The side brush's gearbox needs a top that also carries its motor. Datum is the brush axis at floor level; z is up and x runs toward the motor.

The case's rim is at z 29.2: radius 14.7 round x 0 and x 29.25, 1.5 mm wall, with screw holes for 2.2 mm screws at (18, ±17.8) and (−17.8, 0). The acetal output shaft ends in a 3.9 mm journal at z 30.8. At x 14.75 a 2 mm pin, seated in the case's floor, ends at z 30.3; its gear ends at z 28.9, with a wheel of radius 12.3 up to z 28.6 and a gate stub turning at radius 3.3.

The motor (45 g) stands on top with its face at z 31.2, axis at x 29.25. It has a boss of 6.5 × 1.5 mm, two M2.5 holes 17 mm apart across x, and a 6.3 mm pinion. Tooth forces reach 10 N at a jam, and hair must stay out. Quantity 120,000 yearly.

Three shafts have to stay parallel at fixed distances, so one moulded plate holds them all. PA6 lets the acetal journal run in it without a bush.

The plate is 2 mm thick, from the rim at z 29.2 to the motor's face. The journal's bore is 4.05 mm and closed above by a 7 mm boss, so hair and dust can't get in. A small pad ends at z 29.0, 0.1 mm over the middle gear, and a groove 0.5 mm deep round it clears the turning gate stub. The pin's hole is blind too.

A lip, 1.2 mm deep, drops inside the case's wall with 0.1 mm of room and lines the two up together with the pin, which keeps the lid from sliding toward the motor. The lip runs only round the brush end, up to x 4. Further on its inner radius of 12.0 would foul the 12.3 mm wheel.

The motor's boss enters a 6.7 mm hole, which also passes the pinion, and two 2.7 mm holes take its screws.

CAD program (CadQuery, mm):

```python
"""Brush lid."""

import cadquery as cq

WALL = 2.0
GATE_RELIEF = 0.5  # room for what is left of a neighbour's gate
SMALL_CLEAR = 2.5
LEAD_IN = 0.3
FIRST = (0.5, 10, 48, 0.4)
SECOND = (0.5, 10, 49, 0.4)
PIN_SEAT = 2.02
FIRST_AT = FIRST[0] * (FIRST[1] + FIRST[2]) / 2
SECOND_AT = FIRST_AT + SECOND[0] * (SECOND[1] + SECOND[2]) / 2
MOTOR_SCREWS = 17.0
MOTOR_BOSS = 6.5
GATE_R = 3.3  # the gears' gates lie off their thrust faces
BRUSH_CASE_R = 14.7
BRUSH_LID_Z = 29.2
BRUSH_JOURNAL_Z = BRUSH_LID_Z + 1.6
BRUSH_EARS = [(18.0, 17.8), (18.0, -17.8), (-17.8, 0.0)]


def at(z, *places):
    return cq.Workplane("XY", origin=(0, 0, z)).pushPoints(list(places) or [(0, 0)])


def disc(d, z0, z1, *places):
    return at(z0, *places).circle(d / 2).extrude(z1 - z0)


def lead_in(body, d, size=LEAD_IN):
    """A chamfer at the lower mouth of the hole of diameter d."""
    return (
        body.edges("%CIRCLE")
        .filter(lambda e: abs(e.radius() - d / 2) < 1e-4)
        .edges("<Z")
        .chamfer(size)
    )


def brush_plan(inset, z0, z1):
    width = 2 * (BRUSH_CASE_R - inset)
    return at(z0, (SECOND_AT / 2, 0)).slot2D(SECOND_AT + width, width).extrude(z1 - z0)


top, pin = BRUSH_LID_Z + WALL, (SECOND_AT - FIRST_AT, 0)

# carries the motor
part = (
    brush_plan(0, BRUSH_LID_Z, top)
    .union(disc(6.8, BRUSH_LID_Z, top, *BRUSH_EARS))
    .union(at(BRUSH_LID_Z, (18, 0)).rect(6, 35.6).extrude(WALL))
    .union(at(BRUSH_LID_Z, (-8.9, 0)).rect(17.8, 6).extrude(WALL))
)

rim = (
    brush_plan(1.6, BRUSH_LID_Z - 1.2, BRUSH_LID_Z)
    .cut(brush_plan(2.7, BRUSH_LID_Z - 1.2, BRUSH_LID_Z))
    .cut(at(BRUSH_LID_Z - 1.2, (22, 0)).rect(36, 40).extrude(1.2))
)
part = (
    part.union(rim)
    .union(disc(4.4, BRUSH_LID_Z - 0.2, BRUSH_LID_Z, pin))
    .union(disc(7, top, top + 1.4))
)

# The first gear's gate turns in it.
gate_groove = at(BRUSH_LID_Z, pin).circle(GATE_R + 1.5).circle(2.2).extrude(GATE_RELIEF)

part = (
    part.cut(disc(4.05, BRUSH_LID_Z, BRUSH_JOURNAL_Z + 0.3))
    .cut(disc(2.2, BRUSH_LID_Z, BRUSH_JOURNAL_Z + 0.3 + GATE_RELIEF))
    .cut(gate_groove)
    .cut(disc(PIN_SEAT, BRUSH_LID_Z - 1, top - 0.8, pin))
)
part = lead_in(part, PIN_SEAT)
part = lead_in(part, 4.05)

part = (
    part.cut(disc(SMALL_CLEAR, BRUSH_LID_Z, top, *BRUSH_EARS))
    .cut(disc(MOTOR_BOSS + 0.2, BRUSH_LID_Z, top, (SECOND_AT, 0)))
    .cut(
        disc(
            2.5 + 0.2,
            BRUSH_LID_Z,
            top,
            (SECOND_AT, MOTOR_SCREWS / 2),
            (SECOND_AT, -MOTOR_SCREWS / 2),
        )
    )
)

result = part
```
